The control cabinet's door closes against a foam seal. Please design the raised edge round the cabinet's opening that presses into this foam.

The datum is the cabinet's front face, a rim of 1.5 mm stainless 304 sheet. Its opening is 528 mm wide and 556 mm high, with 12 mm corner radii. A mounting plate of 510 × 540 mm goes in through it after your part is fitted, so the opening must stay clear.

With the door shut, its inner face lies 20.5 mm in front of the rim. The foam on it is 8 mm thick and 14 mm wide. The foam's centre line runs 2 mm outside the opening's edge, with 14 mm corner radii. The edge should sink 2.5 mm into it all round, without a break. On the hinge side, the hinge arms begin 15.5 mm outside the opening.

The door is closed by hand with two quarter-turn locks. Surfaces are wiped with alcohol. Ten cabinets a year, one part each.

A closed frame of flat bar, 15 mm high and 2 mm thick, stands on the rim. The height follows from the door: 20.5 mm of space, less 8 mm of foam, plus 2.5 mm of squeeze. The narrow edge dents the foam without asking much force of the locks.

The bar's middle follows the foam's centre line. Its inner face therefore lies 1 mm outside the opening, and the mounting plate passes as before.

Bending suits ten a year. One strip about 2.16 m long makes the whole frame, whereas cutting it from plate would waste the middle. The bar bends across its 2 mm thickness, and the 13 mm inner radius is gentle for that. Round corners also let the edge follow the foam without a sharp point.

The ends meet with a 0.5 mm gap in the straight lower side, clear of the bends, and are butt welded so that the edge has no break. Stainless 304 matches the rim it is welded to and withstands alcohol; it is passivated after welding.

The part in build123d (millimetres):

```python
"""Cabinet collar. Flat bar bent round the opening; its edge presses 2.5 into the door's seal."""

from build123d import *

CUT = Mode.SUBTRACT
SHEET = 2
CORNER_GAP = 0.5
CABINET = 600
CABINET_OPENING = ((-278, 250), 556)
COLLAR_HEIGHT = 15
COLLAR_LAND = 2
COLLAR_BEND = 14


def ends(size):
    """(from, to) of a size that is given so, or as one centred length."""
    return sorted(size) if isinstance(size, tuple) else (-size / 2, size / 2)


def span(pair):
    return pair[1] - pair[0]


def middle(pair):
    return (pair[0] + pair[1]) / 2


def block(x, y, z, mode=Mode.ADD, radius=0):
    """A rectangle, with round corners if a radius is given, extruded along z."""
    x, y, z = ends(x), ends(y), ends(z)
    with BuildSketch(Plane.XY.offset(z[0])) as outline:
        with Locations((middle(x), middle(y))):
            RectangleRounded(span(x), span(y), radius) if radius else Rectangle(span(x), span(y))
    extrude(outline.sketch, span(z), mode=mode)


def round_opening(width, height):
    """A band on the line of the cabinet's seal."""
    (left, right), tall = CABINET_OPENING
    for edge, mode in ((width / 2, Mode.ADD), (-width / 2, CUT)):
        beyond = COLLAR_LAND + edge
        block((left - beyond, right + beyond), tall + 2 * beyond, (0, height), mode, COLLAR_BEND + edge)


with BuildPart() as collar:
    round_opening(SHEET, COLLAR_HEIGHT)
    block(CORNER_GAP, (-CABINET / 2, 0), (0, COLLAR_HEIGHT), CUT)  # butt weld

result = collar.part
```
